This axle carries a drive wheel of a 500 kg robot and takes its torque from a gearbox, whose own shaft must not bear the wheel's load.

Positions run outward from the gearbox's mounting face:
- Gearbox shaft 22 mm, from 3 to 43 mm, with a 6 x 6 key from 10 to 38.
- Two 6208 bearings (40 x 80 x 18) at 19.2 to 37.2 and 53.2 to 71.2, with a 16 mm spacer between their inner rings, drawn together by a self-locking KM8 nut, M40 x 1.5, inboard of them.
- Shaft seal 50 x 68 x 8, from 72.5 to 80.5. The bearing housing ends at 81.
- The wheel's disc, 12 mm thick, seats at 97 on a 50 mm pilot, with six M8 x 25 bolts on a 76 mm circle.
- Wheel load 1.34 kN at 85 mm, trebled by jolts; peak torque 120 Nm; 120 rpm.
- Wet yards: no water may reach the gearbox shaft.
- Six a year.

I make it hollow and flanged, in one piece, so that torque passes from key to flange without a joint. The key decides the steel: 120 Nm at 11 mm radius is 10.9 kN, on 28 x 2.5 mm of keyway flank, or 156 MPa. 42CrMo4 takes that with room for reversals.

Journal, thread, seal land and bore are turned in one chucking, so they run true to each other. The 40 mm journal ends in a shoulder at 71.2, against which the nut draws the bearings; a 37.6 mm relief ends the thread. The 50 mm land carries the seal.

The 22 mm bore opens to 30 at 47 mm, so the keyway can be broached right through. A push-in plug shuts that larger bore outside.

The flange is 100 mm across and 12 thick, tapped M8 through. Its back, at 85, clears the housing by 4 mm, and the bolts project only 1.

The model, in FreeCAD:

```python
"""Wheel axle. Hollow and flanged: it runs in the hub bearings and takes the gearbox's keyed shaft."""

import FreeCAD as App
import Part
from FreeCAD import Vector

BEARING = (40, 80, 18)  # 6208
SPIGOT = 3
END_FLOAT = 0.2
SPACER_L = 16
SEAL = (50, 68, 8)
BEARING_ZS = (SPIGOT + END_FLOAT + SPACER_L, SPIGOT + END_FLOAT + 2 * SPACER_L + BEARING[2])
AXLE_START, AXLE_SHOULDER, AXLE_FACE, AXLE_FLANGE, DISC_T, PILOT_D = 7, BEARING_ZS[1] + BEARING[2], 97, 100, 12, 50
GEAR_SHAFT = 22
KEY_W = 6
KEY_TO = 13.8
KEYWAY_END = 47
WHEEL_BOLT_R = 38


def ring(r, count, start=0, z=0):
    return [App.Rotation(Vector(0, 0, 1), start + k * 360 / count).multVec(Vector(r, 0, z)) for k in range(count)]


def turned(*profile):
    """A body of revolution about z from (radius, z) points."""
    points = [Vector(r, 0, z) for r, z in profile]
    face = Part.Face(Part.makePolygon(points + points[:1]))
    return face.revolve(Vector(0, 0, 0), Vector(0, 0, 1), 360)


EDGE = 0.5  # lead-in chamfers
AXLE_RELIEF = (BEARING_ZS[0] - 2, BEARING_ZS[0] + 1, 37.6)  # behind the M40 x 1.5 thread: from, to, diameter

thread, journal, land, flange, pilot = BEARING[0] / 2, BEARING[0] / 2 + 0.005, SEAL[0] / 2, AXLE_FLANGE / 2, PILOT_D / 2 - 0.03
(r0, r1, relief), back, end, bore = AXLE_RELIEF, AXLE_FACE - DISC_T, AXLE_FACE + 10, GEAR_SHAFT / 2

part = turned(
    (bore + EDGE, AXLE_START), (thread - 1.2, AXLE_START), (thread, AXLE_START + 1.2), (thread, r0), (relief / 2, r0), (relief / 2, r1), (journal, r1), (journal, AXLE_SHOULDER),
    (land - 1, AXLE_SHOULDER), (land, AXLE_SHOULDER + 2), (land, back), (flange, back), (flange, AXLE_FACE), (pilot, AXLE_FACE), (pilot, end - 1), (pilot - 1, end),
    (15, end), (15, KEYWAY_END), (bore, KEYWAY_END), (bore, AXLE_START + EDGE))
part = part.cut(Part.makeBox(KEY_TO, KEY_W, KEYWAY_END - AXLE_START, Vector(0, -KEY_W / 2, AXLE_START)))
for place in ring(WHEEL_BOLT_R, 6, z=back):
    part = part.cut(Part.makeCylinder(8 / 2, AXLE_FACE - back, place))

result = part
Part.show(result)
```
